Water at 7.5 L/min and up to 4.1 bar must carry 5.8 kW out of an aluminium cold plate without touching it. Positions are in mm right of the centreline (x), forward of the chassis rear (y) and up from its underside (z). The plate spans y 175 to 475 and has straight grooves, 12.1 wide, at x -151.5, -95, 0, 56.5, 113 and 169.5, centred on z 117.5. The supply and return enter brass blocks with 12.1 mm sockets, facing forward, 10 deep with their floors at y 34: inlet at x 113, z 29, outlet at x 169.5, z 117.5. The blocks take all hose torque. A filter box reaches x 103 beside the inlet, and fans begin at y 534. Electronics surround the whole path, so a leak there is not acceptable. The product needs 600 sets a year.

A joint inside the generator could leak onto the electronics, so the whole path is one bent length of soft copper tube, about 3 m long. Its only joints are the two ends in the brass blocks.

The tube is 12 mm outside and 10 mm inside. At 7.5 L/min the water moves at 125,000 / 78.5 = 1,600 mm/s, or 1.6 m/s. At 4.1 bar the 1 mm wall sees 0.41 × 10 / 2 = 2 MPa. The outside leaves 0.05 mm for epoxy in the grooves.

From the inlet it rises 88.5 mm to the plate and takes the grooves at x 113, 56.5, 0, -95 and -151.5 in turn. It then crosses in front of the plate and returns through the groove at 169.5, in line with the outlet.

Every bend has a 28.25 mm radius, half the 56.5 mm groove spacing, so one former makes them all. That is 2.35 tube diameters, gentle enough for soft copper. The crossing lies at y 522, 3.75 mm ahead of the other turns and 6 mm short of the fans.

The model, in OpenSCAD:

```openscad
// Water tube.

$fn = 96;

T = 2;
WATER_IN = [113, 29];
WATER_OUT = [169.5, 117.5];
BORE = 10;
BLOCK_LENGTH = 42;
SOCKET_DEPTH = 10;
PLATE_Y = 325;
PLATE_LENGTH = 300;
PLATE_REAR = PLATE_Y - PLATE_LENGTH / 2;
PLATE_FRONT = PLATE_Y + PLATE_LENGTH / 2;
TUBE_D = 12;
TUBE_Z = WATER_OUT[1];
RUN_PITCH = WATER_OUT[0] - WATER_IN[0];
TUBE_R = RUN_PITCH / 2;
TUBE_END = T + BLOCK_LENGTH - SOCKET_DEPTH;
RIGHT_RUNS = [for (i = [0:3]) WATER_OUT[0] - i * RUN_PITCH];
LEFT_RUNS = [for (i = [0:1]) -95 - i * RUN_PITCH];  // the plate's two left grooves
RUNS = concat(RIGHT_RUNS, LEFT_RUNS);
TURN_REAR = PLATE_REAR - 3;
TURN_FRONT = PLATE_FRONT + 3;
RETURN_Y = PLATE_FRONT + 47;

eps = 0.001;
riser = TURN_REAR - TUBE_R;
front = TURN_FRONT + TUBE_R;

// Corners of the centre line, each rounded to TUBE_R
path = [
    [WATER_IN[0], TUBE_END, WATER_IN[1]],
    [WATER_IN[0], riser, WATER_IN[1]],
    [RUNS[1], riser, TUBE_Z],
    [RUNS[1], front, TUBE_Z],
    [RUNS[2], front, TUBE_Z],
    [RUNS[2], riser, TUBE_Z],
    [RUNS[3], riser, TUBE_Z],
    [RUNS[3], front, TUBE_Z],
    [RUNS[4], front, TUBE_Z],
    [RUNS[4], riser, TUBE_Z],
    [RUNS[5], riser, TUBE_Z],
    [RUNS[5], RETURN_Y, TUBE_Z],
    [RUNS[0], RETURN_Y, TUBE_Z],
    [RUNS[0], TUBE_END, TUBE_Z]
];

function unit(v) = v / norm(v);

// Stations [point, direction] round a square corner p between a and b
function bend(a, p, b, r) =
    let (d0 = unit(p - a), d1 = unit(b - p), n = $fn / 4)
    [for (i = [0:n])
        let (t = 90 * i / n)
        [p + r * (sin(t) - 1) * d0 + r * (1 - cos(t)) * d1,
         cos(t) * d0 + sin(t) * d1]];

function stations(path, r) =
    let (
        last = len(path) - 1,
        all = concat(
            [[path[0], unit(path[1] - path[0])]],
            [for (i = [1:last - 1]) each bend(path[i - 1], path[i], path[i + 1], r)],
            [[path[last], unit(path[last] - path[last - 1])]]
        )
    )
    // back-to-back bends share a station
    [for (i = [0:len(all) - 1])
        if (i == 0 || norm(all[i][0] - all[max(i - 1, 0)][0]) > eps) all[i]];

// The riser bends about x, all other turns about z
function side(d) = d[2] != 0 ? [1, 0, 0] : [d[1], -d[0], 0];

function ring(station, r) =
    let (u = side(station[1]), v = cross(u, station[1]))
    [for (k = [0:$fn - 1])
        let (a = 360 * k / $fn)
        station[0] + r * (cos(a) * u + sin(a) * v)];

module pipe(path, bend_r, d, bore) {
    s = stations(path, bend_r);
    n = $fn;
    last = len(s) - 1;
    end = last * 2 * n;

    // each station holds n outer points, then n bore points
    points = [for (p = s) each concat(ring(p, d / 2), ring(p, bore / 2))];

    outside = [for (i = [0:last - 1], k = [0:n - 1])
        let (a = i * 2 * n, b = a + 2 * n, m = (k + 1) % n)
        [a + k, a + m, b + m, b + k]];
    inside = [for (i = [0:last - 1], k = [0:n - 1])
        let (a = i * 2 * n + n, b = a + 2 * n, m = (k + 1) % n)
        [a + k, b + k, b + m, a + m]];
    start_face = [for (k = [0:n - 1])
        let (m = (k + 1) % n)
        [k, n + k, n + m, m]];
    end_face = [for (k = [0:n - 1])
        let (m = (k + 1) % n)
        [end + k, end + m, end + n + m, end + n + k]];

    polyhedron(points, concat(outside, inside, start_face, end_face), convexity = 10);
}

pipe(path, TUBE_R, TUBE_D, BORE);
```
